A measuring tool's instrument box needs its rear, top and front covered. The box is 570 mm wide, 570 deep and 510 high, and its two 6 mm side plates stand inside the cover, flush with its edges. Taking the middle of the rear face's top edge as datum, four M8 screws pass through the rear at 70 to each side, 60 and 120 below, into a mounting plate within. Four cables, the thickest 12 mm, enter 170 to the right and 185 below. The box swings through sea water at about 1.3 m/s, which presses on it with some 1 kPa, and it must sink without trapping air. Two a year.

Three faces in a row can be one sheet with two folds, which leaves only the sides to weld. I use 3 mm 5052, since it folds and welds well and stands sea water; the inside bends are 4 mm.

Water pressure is the only load on the wide faces. Taken as a strip between the side plates, 0.001 × 558² × 0.75 / 3² gives 26 MPa, low enough even where welding has softened the sheet.

The bottom stays open, so the box floods as it goes down, and two 8.5 mm holes in the top let the air out. The rear has 9 mm holes for the M8 screws, which clamp the sheet between mounting plate and bracket, and one 50 mm hole that takes all four cables in a single grommet.

The part in FreeCAD (millimetres):

```python
"""Box hood. Rear, top and front of the box. The origin is in the middle of its rear face, 190 below the top edge; x runs right, y to the front, z up."""

import FreeCAD as App
import Part
from FreeCAD import Vector

STAGE_Z = -150
LANE_DEPTH = 3
CARRIAGE_TOP = 73
BED_T = 30
TOOL_BOX = (570, 570, 510)
TOOL_BOX_TOP = 210
HOOD_T = 3
SPINE_HOLES = [(x, z) for x in (-70, 70) for z in (70, 130)]
REAR_WAY = (170, 5)
AHEAD = Vector(0, 1, 0)
CLEAR = {3: 3.4, 4: 4.5, 5: 5.5, 6: 6.6, 8: 9, 10: 11, 12: 13.5, 16: 17.5, 20: 22}


def rounded_box(width, y0, y1, z0, z1, radius):
    """A box centred on x = 0, with its top front and top rear edges rounded."""
    box = Part.makeBox(width, y1 - y0, z1 - z0, Vector(-width / 2, y0, z0))
    edges = [e for e in box.Edges if abs(e.CenterOfMass.x) < 0.01 and abs(e.CenterOfMass.z - z1) < 0.01]
    return box.makeFillet(radius, edges)


def holes(d, spots):
    """Through holes along Z."""
    return [Part.makeCylinder(d / 2, 4000, Vector(x, y, -2000)) for x, y in spots]


def drill(d, depth, spots, way):
    return [Part.makeCylinder(d / 2, depth, Vector(*s), way) for s in spots]


BED_Z = STAGE_Z - LANE_DEPTH + CARRIAGE_TOP
BRACKET_Z = BED_Z + BED_T - LANE_DEPTH + CARRIAGE_TOP

(width, depth, height), top, t = TOOL_BOX, TOOL_BOX_TOP - BRACKET_Z, HOOD_T
outside = rounded_box(width, 0, depth, top - height, top, 4 + t)
inside = rounded_box(width + 20, t, depth - t, top - height - 10, top - t, 4)
piece = outside.cut(inside)

tools = drill(CLEAR[8], t, [(x, 0, z) for x, z in SPINE_HOLES], AHEAD)
tools += drill(50, t, [(REAR_WAY[0], 0, REAR_WAY[1])], AHEAD)  # cable way
tools += holes(8.5, [(150, 110), (150, 290)])  # vents
piece = piece.cut(tools)

result = piece.removeSplitter()
Part.show(result)
```
